The top of a robot's elbow casting has a hand hole over its wire plugs. Close it. The elbow swings inside the upper arm's fork, so nothing may stand above the casting's skin.

From the elbow's axis, the hole runs from 14.7 mm behind to 80.7 mm ahead and is 41.4 mm wide, with 8.7 mm corners. Ahead of the 20 mm mark the skin is level, 66 mm above the axis. Behind it, the skin falls away on a 72 mm radius. It is also slightly crowned from side to side.

Two M3 threads stand on the centre line: 7 mm behind the axis on a seat 51 mm high, and 73 mm ahead on a seat 60 mm high. Wires lie close beneath. A 1 mm wire must not get in. The cover comes off at every service. We make 1,500 arms a year, with one hole each.

The cover has to continue a doubly curved skin, so it is moulded in PC-ABS rather than bent from sheet. Its outside is the same surface as the casting's, and it lies flush.

The outline is 94 × 40 mm. That leaves about 0.7 mm all round: enough for paint and casting tolerance, yet too narrow for a 1 mm wire. The edges lean about 1 degree, so the part leaves the mould and drops into the hole without sticking.

The wall is 2 mm, which keeps the room below for plugs. Two wells reach down to the seats at 51 and 60 mm. Each screw clamps the 2 mm floor of its well on the metal, and its head ends below the skin. Both wells stand on the centre line near the ends, so two screws are enough to hold it.

CAD program (CadQuery, mm):

```python
"""Elbow cover."""

import math
import cadquery as cq

SMALL_COVER_WALL = 2
CLEARANCE = {2.5: 2.9, 3: 3.4, 4: 4.5, 5: 5.5, 8: 9}
HEAD = {2.5: 4.5, 3: 5.5, 4: 7, 5: 8.5, 8: 13}  # ISO 4762


def polar(r, angle, centre=(0, 0)):
    return centre[0] + r * math.cos(math.radians(angle)), centre[1] + r * math.sin(math.radians(angle))


ELBOW_OUTLINE = [(0, 0, 56), (135, -176, -150), (160, -2, 24), (160, 42, 24), (20, -6, 72)]
ELBOW_CROWN = [(0, 0), (13, 0.9), (25, 3.8), (35, 9.2), (41, 16)]  # y, and how far the outline has drawn in there
ELBOW_PANEL = [(-6, -12, 8), (72, -12, 8), (72, 12, 8), (-6, 12, 8)]
ELBOW_PANEL_SCREWS = [(-7, 0, 51), (73, 0, 60)]  # x, y, z of the boss


def arcs(outline, inset=0):
    """Start, middle and end of each arc of an outline."""
    normals = []
    for (u, v, r), (u2, v2, r2) in zip(outline, outline[1:] + outline[:1]):
        normals.append(math.degrees(math.atan2(v2 - v, u2 - u) - math.acos((r - r2) / math.hypot(u2 - u, v2 - v))))
    found = []
    for (u, v, r), first, last in zip(outline, normals[-1:] + normals, normals):
        sweep_angle = (last - first) % 360 if r > 0 else -((first - last) % 360)
        found.append([polar(r - inset, first + sweep_angle * part, (u, v)) for part in (0, 0.5, 1)])
    return found


def contour(outline, plane, origin, inset=0):
    (start, middle, end), *others = arcs(outline, inset)
    wire = cq.Workplane(plane, origin=origin).moveTo(*start).threePointArc(middle, end)
    for start, middle, end in others:
        wire = wire.lineTo(*start).threePointArc(middle, end)
    return wire.close().val()


def both_sides(levels, inset=0, narrower=0):
    squeeze = 1 - narrower / levels[-1][0]
    return [(side * w * squeeze, inset + i * squeeze) for side, half in ((-1, levels[:0:-1]), (1, levels)) for w, i in half]


def screw_well(x, y, seat, wall, screw):
    """The recess for a cover's screw with its hole, and the cup round them that stands on the seat."""
    d = HEAD[screw] + 0.9
    profile = [(0, -0.5), (CLEARANCE[screw], -0.5), (CLEARANCE[screw] + 0.1, wall), (d, wall), (d + 1.4, wall + 40), (0, wall + 40)]
    recess = (
        cq.Workplane("XZ", origin=(x, y, seat))
        .polyline([(diameter / 2, z) for diameter, z in profile])
        .close()
        .revolve(360, (0, 0), (0, 1))
    )
    cup = cq.Solid.makeCone((d + 3) / 2, (d + 4.4) / 2, 40, cq.Vector(x, y, seat), cq.Vector(0, 0, 1))
    return recess, cq.Workplane(obj=cup)


def elbow_body(wall=0):
    levels = both_sides(ELBOW_CROWN, wall, wall)
    return cq.Workplane(obj=cq.Solid.makeLoft([contour(ELBOW_OUTLINE, "XZ", (0, y, 0), inset) for y, inset in levels]))


outside = elbow_body()
room = elbow_body(SMALL_COVER_WALL)
for x, y, seat in ELBOW_PANEL_SCREWS:
    recess, cup = screw_well(x, y, seat, SMALL_COVER_WALL, 3)
    outside = outside.cut(recess)
    room = room.cut(cup)

panel = cq.Workplane(
    obj=cq.Solid.makeLoft([contour(ELBOW_PANEL, "XY", (0, 0, z), inset) for z, inset in [(40, 0.4), (80, -0.3)]])
)

result = outside.intersect(panel).cut(room)
```
